A sheet cover on our chain case butts against a fixed flange on each side, and something behind that joint has to hold the two in line. Lengths count backward from the case's front, heights from the lower shaft.

The flange is 3 thick and ends at 32; the cover is 1.5 thick and starts at 32.5. Their inner faces are flush. The flange has clearance holes for M5 at 21 back, heights 378, 345, 197 and -85. The cover has them at 56 back, heights 269 and 108. All screws go in from outside, and nobody can reach inside once the cover is on. Pillars stand 7 from the inner faces. It sees wash water and grease. Both sides of the case need one: 50 a year.

Nobody can hold a nut inside, and 1.5 mm sheet is too thin for an M5 thread, so the thread goes into a strap behind the joint.

At 4 mm it gives five turns of M5 thread and still leaves 3 to the pillars. The main bar is 22 wide and 486 long, from 15 to 37 back. It lies on the flange and reaches 5 past the joint, so it backs the gap over nearly the whole height and keeps spray from going straight in. The cover's two screws are further back, at 56. Widening the whole bar to reach them would only add weight, so two tabs 20 high go out to 66 instead.

It is laser-cut from 304, and its six holes are drilled and tapped right through in a jig. With through threads and no bends, it can be screwed from either face, so one part serves both sides of the case.

The part in FreeCAD (millimetres):

```python
"""Cover strap."""

import FreeCAD as App
import Part
from FreeCAD import Vector

FLANGE_SCREWS = [(21, h) for h in (378, 345, 197, -85)]
COVER_SCREWS = [(56, h) for h in (269, 108)]
STRAP_T = 4


def rounded_plate(x, y, width, height, radius):
    """Plate centred on (x, y), standing on z = 0, with rounded corners."""
    plate = Part.makeBox(width, height, STRAP_T, Vector(x - width / 2, y - height / 2, 0))
    corners = [e for e in plate.Edges if e.BoundBox.ZLength > STRAP_T / 2]
    return plate.makeFillet(radius, corners)


def holes(d, spots):
    return [Part.makeCylinder(d / 2, STRAP_T + 2, Vector(u, v, -1)) for u, v in spots]


strap = rounded_plate(26, 148, 22, 486, 3)
tabs = [rounded_plate(x - 12, h, 44, 20, 3) for x, h in COVER_SCREWS]
strap = strap.multiFuse(tabs).removeSplitter()
strap = strap.cut(holes(5, FLANGE_SCREWS + COVER_SCREWS))

result = strap
Part.show(result)
```
